Please design the arm that joins one motor to a quadcopter's body. Measure u along the arm from the craft's middle and v across it, in mm.

The motor stands on top at u = 210: four M3 x 8 screws on a 19 circle, threads 5 deep, and a screw head under the shaft that needs access. It lifts 40 N, and motor with propeller weighs 137 g. Three 2.8 wires run along the top.

Two plates clamp the root; their 15 wide ears end at u = 40.5 and their gap follows your thickness. M3 screws pass at (33, 0), (21.6, 0) and (46.8, 28.8). The one at u = 21.6 also carries the electronics and must stay when a broken arm is withdrawn outward. Neighbouring arms meet yours on planes at ±45 degrees through the middle. Keep 8 clear of the +45 plane from 29 to 57 out, for components. Light and stiff, for crashes outdoors; 20,000 a year.

Stiffness per gram rules here, so I mill 7075-T6 plate and hollow it from below. The section is 15 x 7.5 mm with a 1 mm top skin, which leaves the wires a flat bed. The channel's walls grow from 1.2 mm near the motor to 4.2 mm at the root, following the moment. At the root, 40 N x 164 mm over I = 359 mm⁴ gives 74 MPa; the tip rises about 3 mm. An open channel twists easily, so five 1.2 mm ribs cross it at alternating 45 degrees.

The motor pad is pocketed to a 3.5 mm floor: an M3 x 8 then enters the motor 4.5 mm, short of its 5 mm, and the heads are sheltered. A 9 mm hole reaches the shaft screw. The tip runs 26 mm past the axis to take knocks.

At the root, a 3.4 mm slot open toward the middle lets the arm leave its electronics screw. The side lug puts the third screw 32 mm from the first, against swinging.

CAD program (build123d, mm):

```python
"""Arm."""

import math
from build123d import *

CORNERS = [(1, -1), (-1, -1), (-1, 1), (1, 1)]  # front left, front right, rear right, rear left
COS45 = math.sqrt(0.5)
M3_CLEAR = 3.2
ARM_T = 7.5
MOTOR_SQUARE = 297
REACH = MOTOR_SQUARE * COS45  # from the middle to a motor
SIDE = 17.4
WAIST = 20.5
STACK = 30.5  # the standard square of flight stacks, M3
ARM_SCREW = 23.3  # along x and y
POST_X = 12.7
POST_Y = 53.5
LUG_R = SIDE - POST_X
LUG_END = POST_Y + LUG_R
ROUT_R = 1.6  # inside corners of the routed outlines
SKIN, POCKET_R = 1, 2.1
ARM_W = 15
NECK, PAD_W, PAD_R, NECK_R, TIP, TIP_W, TIP_R = 15, 33.5, 12, 25, 26, 6, 2.5
NOTCH_X, NOTCH_Y = 16.5, 5
ROOT_PLAY, ROOT_EYE, ROOT_BUTT, ROOT_BACK, ROOT_SLOT = 0.05, 6, 17, 25, 3.4
MOTOR_CIRCLE = 19  # four M3, the standard of 31 mm outrunners
SHAFT_ACCESS = 9
CROTCH = ARM_W * COS45  # an arm's edges cross the axes here
CHANNEL, CHANNEL_HALF = (46, 192), (3.3, 6.3)  # underneath; its walls grow thicker toward the root
RIBS, RIB_T = range(87, 180, 22), 1.2  # they cross it at 45 degrees, in turn, against twist
PAD_RIM, PAD_FLOOR = 1.5, 3.5  # the motor's screws are sunk in a pocket
LUG_POCKET = [(10.3, 26), (15.2, 31), (15.2, 49), (10.3, 49)]  # in the frame's x and y


def rounded(corners, radius=0):
    """A polygon; each corner takes its own radius (its third number) or the common one."""
    points, bends = [Vector(*c[:2]) for c in corners], []
    for before, at, after, corner in zip(points[-1:] + points, points, points[1:] + points[:1], corners):
        into, out = (at - before).normalized(), (after - at).normalized()
        back = (corner[2] if len(corner) > 2 else radius) * math.tan(math.radians(into.get_angle(out)) / 2)
        bends.append((at - into * back, at + out * back, into))
    with BuildSketch() as shape:
        with BuildLine():
            for (start, end, into), following in zip(bends, bends[1:] + bends[:1]):
                if (end - start).length > 1e-6:
                    TangentArc(start, end, tangent=into)
                Line(end, following[0])
        make_face()
    return shape.sketch


def four(x, y):
    return [(a * x, b * y) for a, b in CORNERS]


def in_arm(x, y, *rest):
    return ((x + y) * COS45, (y - x) * COS45, *rest)


def channel_bays():
    """The pockets between an arm's ribs."""
    (root, end), (narrow, wide) = CHANNEL, CHANNEL_HALF
    half = lambda u: narrow + (wide - narrow) * (u - root) / (end - root)
    stations = [(root, 0), *[(u, (-1) ** k) for k, u in enumerate(RIBS)], (end, 0)]
    corner = lambda u, slant, face, side: (u + face * abs(slant) * RIB_T * COS45 + side * slant * half(u), side * half(u))
    return [rounded([corner(*a, 1, 1), corner(*a, 1, -1), corner(*b, -1, -1), corner(*b, -1, 1)], POCKET_R) for a, b in zip(stations, stations[1:])]


UP = (0, 0, 1)
MOTOR_HOLES = four(MOTOR_CIRCLE / 2 * COS45, MOTOR_CIRCLE / 2 * COS45)

root = [(SIDE, SIDE + CROTCH, ROUT_R), (SIDE, LUG_END, LUG_R - 0.2), (POST_X - LUG_R, LUG_END, LUG_R - 0.2), (POST_X - LUG_R, ROOT_BACK, 4),
        (ROOT_PLAY, ROOT_BUTT, 1), (ROOT_PLAY, ROOT_EYE, 1), (ROOT_EYE, ROOT_PLAY, 1),  # it butts on its two neighbours
        (NOTCH_X, ROOT_PLAY, 0.5), (NOTCH_X, NOTCH_Y, ROUT_R), (WAIST, NOTCH_Y, 0.5), (WAIST, WAIST - CROTCH, 3)]
pad = [(REACH - NECK, ARM_W / 2, NECK_R), (REACH, PAD_W / 2, PAD_R), (REACH + TIP, TIP_W / 2, TIP_R)]
sunk = [(CHANNEL[1] + RIB_T, ARM_W / 2 - PAD_RIM - 1, POCKET_R), (REACH, PAD_W / 2 - PAD_RIM - 0.3, PAD_R - PAD_RIM), (REACH + TIP - PAD_RIM - 1, TIP_W / 2 - 0.5, POCKET_R)]
with BuildPart() as arm:
    extrude(rounded([in_arm(*c) for c in root] + [(u, -v, r) for u, v, r in pad] + pad[::-1]), ARM_T, UP)
    for bay in [*channel_bays(), rounded([in_arm(*c) for c in LUG_POCKET], POCKET_R)]:
        extrude(bay, ARM_T - SKIN, UP, mode=Mode.SUBTRACT)
    extrude(rounded([(u, -v, r) for u, v, r in sunk] + sunk[::-1]), ARM_T - PAD_FLOOR, UP, mode=Mode.SUBTRACT)
    with BuildSketch():  # a broken arm slides off its stack screw
        SlotCenterToCenter(2 * STACK * COS45, ROOT_SLOT)
    extrude(amount=ARM_T, mode=Mode.SUBTRACT)
    with Locations(in_arm(ARM_SCREW, ARM_SCREW), in_arm(POST_X, POST_Y)):
        Hole(M3_CLEAR / 2)
    with Locations((REACH, 0)):
        Hole(SHAFT_ACCESS / 2)
        with Locations(*MOTOR_HOLES):
            Hole(M3_CLEAR / 2)

result = arm.part
```
